Design the fixed end stop for the tilt of a welding positioner. A gear sector turns past a steel wall, 15 mm thick, that belongs to the tilt drive's bracket.

Measured from the wall, the sector's face is 21 mm away. A recess in it has its floor at 37, with a 5 mm fillet round the floor. Its rim is at radius 192 from the tilt axis. Two blocks stand in the recess and are flush with the sector's face. At 0° and at 90° of tilt, one or the other arrives at a fixed radius line with a flat face parallel to that line and 20 mm to its side. The flats run from radius 159 to 181.

Worst case, someone forces the handwheel with a full load: 44 kN on one face. The wall has room for 37 mm either side of the radius line. We need 100 a year, for an indoor workshop.

One lug serves both ends of the tilt, so its nose is 40 mm wide with a parallel face on each side. It is 20 mm thick and stands at radius 160 to 180, inside the blocks' flats.

It reaches 32 mm from the wall and stops where the recess's fillet begins. That leaves 11 mm of overlap with the blocks: 44 kN / (11 × 20) = 200 MPa of contact pressure, which S355 bears.

The force acts 26.5 mm from the wall. The lug widens to 60 mm at its root, where bending gives 44,000 × 26.5 / (20 × 60² / 6) = 97 MPa; at 40 mm it would be 219. The flare ends 19 mm from the wall, 2 mm short of the sector's face, so it never enters the recess.

The outline is flat, so it is laser-cut from 20 mm plate and welded to the wall.

The part in build123d (millimetres):

```python
"""Stop lug. Its root is welded to the wall at x = 0, and its nose reaches into the sector's recess, clear of the fillet.
The radius line lies at y = 0, and z runs outward from radius 160."""

from build123d import *

TABLE_X = -23
CRADLE_HALF = 395
SECTOR_W = 30
SECTOR_WEB = 14
SECTOR_FILLET = 5
SPACER_T = 20
STOP_T = 20
STOP_NOSE = 40
STOP_ROOT = 60
BRACKET_IN = 443
SECTOR_X = TABLE_X + CRADLE_HALF + SPACER_T


def outline(points, radius=0):
    with BuildSketch() as shape:
        with BuildLine():
            Polyline(*points, close=True)
        make_face()
        if shape.face().normal_at().Z < 0:
            add(-shape.face(), mode=Mode.REPLACE)
        if radius:
            fillet(shape.vertices(), radius)
    return shape.sketch


reach, clear = BRACKET_IN - SECTOR_X - SECTOR_WEB - SECTOR_FILLET, BRACKET_IN - SECTOR_X - SECTOR_W - 2
side = [(0, STOP_ROOT / 2), (clear, STOP_NOSE / 2), (reach, STOP_NOSE / 2)]
with BuildPart() as lug:
    extrude(outline(side + [(x, -y) for x, y in reversed(side)]), STOP_T)

result = lug.part
```
